Two of these close the ends of a vane actuator and carry its shaft on pressurised oil; 24 a year. Heights are from the stator's face, outward.
- Stator: a pilot of 179.98 mm stands 4 mm out; M12 threads for eleven screws on a 244 mm circle, none at the top; a fast 12 mm pin 101 below the axis, which only sets the angle. Oil at 280 bar comes from 5 mm holes at (±83, ±83); leak oil passes at (±99, 22) in 10 mm holes.
- Shaft: journal ground to 79.87 mm. Its hub, 115 mm in diameter, thrusts against this part at height 4, with chamber pressure around it.
- Flow restrictors: M8×1, head 10 mm, one per oil pocket, changeable from outside.
- Outside: an end cover 27 thick with a 216 mm recess. The flange turns from 103 mm onward, and a manifold lies 135 above the axis.
- Loads: 15.7 kN on the journal, 40 kN thrust.

Shaft and chambers must share one axis, so both bearings are cut directly in the housing. It is turned from C45. Joint face, recess, thrust face and bore are ground in one holding.

The journal bearing is 80 × 58 mm, so 15.7 kN is a mean of 34 bar, well below supply. Four pockets centre the shaft, with a drain groove between each two. A 0.04 mm polymer coat leaves 0.025 mm of radial gap and guards the steel when pressure is off.

The thrust face has a ring pocket 4 mm wide. Its outer land is about 7 mm against 3 mm inside, which keeps chamber pressure out. The pockets lie at 45°, in line with the supply holes. One radial drilling from the rim therefore meets the supply, holds the restrictor and reaches the pocket, and a plug closes it. Two jacking threads free the housing from its pilot.

The lifting thread on top takes an eye bolt DIN 580. On the bare round rim the bolt's 30 mm collar would rock, 0.8 mm clear at each side, so it sits on a spot face 32 mm across and 1 mm deep.

The part in CadQuery (millimetres):

```python
"""Bearing housing. Both hydrostatic bearings are cut in the housing itself, and its bore is lined with the polymer coat.

Journal: four pockets at 148 bar and 0.9 l/min each, with a drain groove between each two.
Thrust: one ring pocket at 75 bar and 2.7 l/min. Its outer land is about two and a half times the inner one, which keeps the chambers' pressure out:
with 40 kN, at rated torque and 50 degrees, the two pockets stand at 205 and 70 bar, and 0.014 of oil is left."""

import cadquery as cq
from math import cos, radians, sin, tan

EDGE = 1  # chamfer on outer edges
LEAD = 0.5  # lead-in on pilots, seats and dowel holes
BODY_D, STATOR_T = 270, 72
BODY_R = BODY_D / 2
PILOT_D, PILOT_H = 180, 4
FEED_GALLERY, FEED_GALLERY_D = 83, 5  # x and y of the four galleries that bring the bearing oil
LEAK_X, LEAK_Z, LEAK_D = 99, 22, 10  # leak oil galleries; LEAK_Z, like CLOCK_PIN_Z, is a height over the axis, which is y here
SCREW_CIRCLE = 244
SCREW_COUNT = 12
CLOCK_PIN_Z, CLOCK_PIN_D, CLOCK_PIN_L, CLOCK_PIN_PLAY = -101, 12, 100, 0.2  # through the stator; it clocks the housings, and only the pilots centre them
JOURNAL_D = 80
HOUSING_R = BODY_R - 0.3  # clears the manifold, paint and all
HOUSING_L, RING_T, SEAM = 100, 27, 0.3  # with its ring; the edges at their seam
RING_Z = HOUSING_L - RING_T
BOSS_D, BOSS_H, BOSS_PLAY = 216, 3, 0.15  # centres the ring
JET_Z, POCKETS = 45, 4
LIFTING_Z, LIFTING_L = 46, 23  # M12 for an eye bolt DIN 580, used on the front housing, with the servo valve above it taken off; the manifold covers the rear one
LIFTING_SEAT = (32, 1)  # spot face for the eye bolt's 30 mm collar, just deeper than the rim's fall across it
JACKING_ANGLE, JACKING_L = 75, 20  # two housing screws in these threads lift the housing off its pilot
RELIEF_D, BEARING_L = 84, 58  # the bore is relieved between thrust face and journal bearing
THRUST_LAND, THRUST_W, THRUST_DEPTH, THRUST_FEED_D, THRUST_ANGLE, THRUST_Z = 3, 4, 1.5, 3, 225, 24  # inner land, ring pocket and its feed
POCKET_L, POCKET_DEPTH, POCKET_SWEEP, POCKET_END_D = 36, 1.5, 28, 32
DRAIN_GROOVE_D = 12
BIG_CORD, GROOVE_W, GROOVE_DEPTH = 3, 4, 2.3
CHAMBER_RING_D, COVER_RING_D = 160, 218  # O-ring bores
RESTRICTOR_R = 67
RESTRICTOR_L = 11
PORT_SEAT = (17, 1.5)
VALVE_SEAT = (13, 1.5)
THREADS = {"M12": (12, 1.75, 10.2), "M8x1": (8, 1, 7), "M12x1.5": (12, 1.5, 10.5)}
BACK = (0, 1, 0)
UP = (0, 0, 1)
DOWN = (0, 0, -1)
SIDES = (1, -1)


def polar(r, angle):
    return r * cos(radians(angle)), r * sin(radians(angle))


def circle_of(d, count, start=0):
    return [polar(d / 2, start + 360 * k / count) for k in range(count)]


def corners_of(x, y):
    return [(x, y), (-x, y), (-x, -y), (x, -y)]


def at_z(points, z):
    return [(x, y, z) for x, y in points]


def turned(points):
    """A round piece, from half its section as (radius, z)."""
    return cq.Workplane("XZ").polyline(points).close().revolve(360, (0, 0, 0), (0, 1, 0))


def drilled(at, out, d, depth, thread=None, length=0, seat=None, point=140):
    """The room of equal holes, which start at the given places of a face that looks out."""
    r, top = d / 2, seat[1] if seat else 0
    side = [(seat[0] / 2, 0), (seat[0] / 2, -top)] if seat else []
    if thread:
        major = THREADS[thread][0] / 2
        side += [(major, -top), (major, -length), (r, -length)]
    else:
        side += [(r, -top)]
    room = turned([(0, 0), *side, (r, -depth), (0, -depth - r / tan(radians(point / 2)))]).val()
    return [room.moved(cq.Plane(origin=place, normal=out).location) for place in at]


def tapped(at, out, thread, length, depth=None, **more):
    _, pitch, drill = THREADS[thread]
    return drilled(at, out, drill, depth or round(length + 2 * pitch), thread, length, **more)


def ring_groove(r, width, z, depth):
    return cq.Workplane("XY", origin=(0, 0, z)).circle(r + width / 2).circle(r - width / 2).extrude(depth)


RING_SCREW, *HOUSING_SCREWS = circle_of(SCREW_CIRCLE, SCREW_COUNT, 90)  # the top one is short, and ends before the lifting thread
LEAK_GALLERIES = [(side * LEAK_X, LEAK_Z) for side in SIDES]
FEED_GALLERIES = corners_of(FEED_GALLERY, FEED_GALLERY)
POCKET_ANGLES = [360 * (k + 0.5) / POCKETS for k in range(POCKETS)]
POCKET_PATH_R, DRAIN_PATH_R = (JOURNAL_D / 2 + POCKET_DEPTH - d / 2 for d in (POCKET_END_D, DRAIN_GROOVE_D))
BOSS_Z, BOSS_R = RING_Z + BOSS_H, (BOSS_D - BOSS_PLAY) / 2
BEARING_START, BEARING_Z = BOSS_Z - BEARING_L, BOSS_Z - BEARING_L / 2
THRUST_R = RELIEF_D / 2 + THRUST_LAND + THRUST_W / 2
JETS = [*[(angle, JET_Z, JOURNAL_D / 2 + 1) for angle in POCKET_ANGLES], (THRUST_ANGLE, THRUST_Z, THRUST_R + 1)]  # angle, z, and the radius reached
FLOOR_GROOVES = [((CHAMBER_RING_D + BIG_CORD) / 2, GROOVE_W, GROOVE_DEPTH), (THRUST_R, THRUST_W, THRUST_DEPTH)]
COVER_GROOVE_R = (COVER_RING_D + BIG_CORD) / 2
JACKING_HOLES = circle_of(SCREW_CIRCLE, 2, JACKING_ANGLE)
HOUSING_HOLES = [
    # housing screws
    *drilled(at_z(HOUSING_SCREWS, 0), DOWN, 13, RING_Z + 1),
    # leak galleries
    *drilled(at_z(LEAK_GALLERIES, 0), DOWN, LEAK_D, BOSS_Z + 1, seat=PORT_SEAT, point=180),
    # pocket feeds
    *drilled(at_z(FEED_GALLERIES, 0), DOWN, FEED_GALLERY_D, JET_Z, seat=VALVE_SEAT),
    # thrust feed
    *drilled([(*polar(THRUST_R, THRUST_ANGLE), PILOT_H)], DOWN, THRUST_FEED_D, THRUST_Z - PILOT_H + 1),
    # clocking pin
    *drilled([(0, CLOCK_PIN_Z, 0)], DOWN, CLOCK_PIN_D + CLOCK_PIN_PLAY, (CLOCK_PIN_L - STATOR_T) / 2 + 1),
    # jacking threads
    *tapped(at_z(JACKING_HOLES, 0), DOWN, "M12", JACKING_L + 6),
    # way to the jacking threads
    *drilled(at_z(JACKING_HOLES, RING_Z), UP, 13, RING_Z - JACKING_L),
    # ring screw
    *tapped([(*RING_SCREW, RING_Z)], UP, "M12", 15, 18, point=180),
]
# lifting thread
HOUSING_RADIAL_HOLES = tapped([(0, HOUSING_R, LIFTING_Z)], BACK, "M12", LIFTING_L, seat=LIFTING_SEAT, point=118)
# plugs and restrictors
for angle, z, end in JETS:
    at, out = [(*polar(HOUSING_R, angle), z)], (*polar(1, angle), 0)
    HOUSING_RADIAL_HOLES += tapped(at, out, "M12x1.5", 13, HOUSING_R - RESTRICTOR_R, point=118)
    HOUSING_RADIAL_HOLES += tapped(at, out, "M8x1", round(HOUSING_R - RESTRICTOR_R + RESTRICTOR_L + 3), HOUSING_R - end, point=118)

# The turned shape
pilot, bore = PILOT_D / 2, JOURNAL_D / 2
housing = turned([
    (pilot + LEAD, 0), (pilot, LEAD), (pilot, PILOT_H),
    (RELIEF_D / 2, PILOT_H), (RELIEF_D / 2, BEARING_START),
    (bore + LEAD, BEARING_START), (bore, BEARING_START + LEAD),
    (bore, BOSS_Z - LEAD), (bore + LEAD, BOSS_Z),
    (BOSS_R - LEAD, BOSS_Z), (BOSS_R, BOSS_Z - LEAD), (BOSS_R, RING_Z),
    (HOUSING_R - SEAM, RING_Z), (HOUSING_R, RING_Z - SEAM),
    (HOUSING_R, EDGE), (HOUSING_R - EDGE, 0),
])
for r, width, depth in FLOOR_GROOVES:
    housing = housing.cut(ring_groove(r, width, PILOT_H, depth))
housing = housing.cut(ring_groove(COVER_GROOVE_R, GROOVE_W, RING_Z, -GROOVE_DEPTH))

# Journal pockets: an arc slot on +x, turned to each place
half, end_r = POCKET_SWEEP / 2, POCKET_END_D / 2
inner, outer = POCKET_PATH_R - end_r, POCKET_PATH_R + end_r
end_x, end_y = (a + b for a, b in zip(polar(POCKET_PATH_R, half), polar(end_r, half + 90)))
pocket = (
    cq.Workplane("XY", origin=(0, 0, BEARING_Z))
    .moveTo(*polar(outer, -half))
    .threePointArc((outer, 0), polar(outer, half))
    .threePointArc((end_x, end_y), polar(inner, half))
    .threePointArc((inner, 0), polar(inner, -half))
    .threePointArc((end_x, -end_y), polar(outer, -half))
    .close()
    .extrude(POCKET_L / 2, both=True)
)
for angle in POCKET_ANGLES:
    housing = housing.cut(pocket.rotate((0, 0, 0), (0, 0, 1), angle))

drains = (
    cq.Workplane("XY", origin=(0, 0, BEARING_START))
    .polarArray(DRAIN_PATH_R, 0, 360, POCKETS)
    .circle(DRAIN_GROOVE_D / 2)
    .extrude(BEARING_L)
)
housing = housing.cut(drains)

for hole in HOUSING_HOLES + HOUSING_RADIAL_HOLES:
    housing = housing.cut(cq.Workplane(obj=hole))

result = housing
```
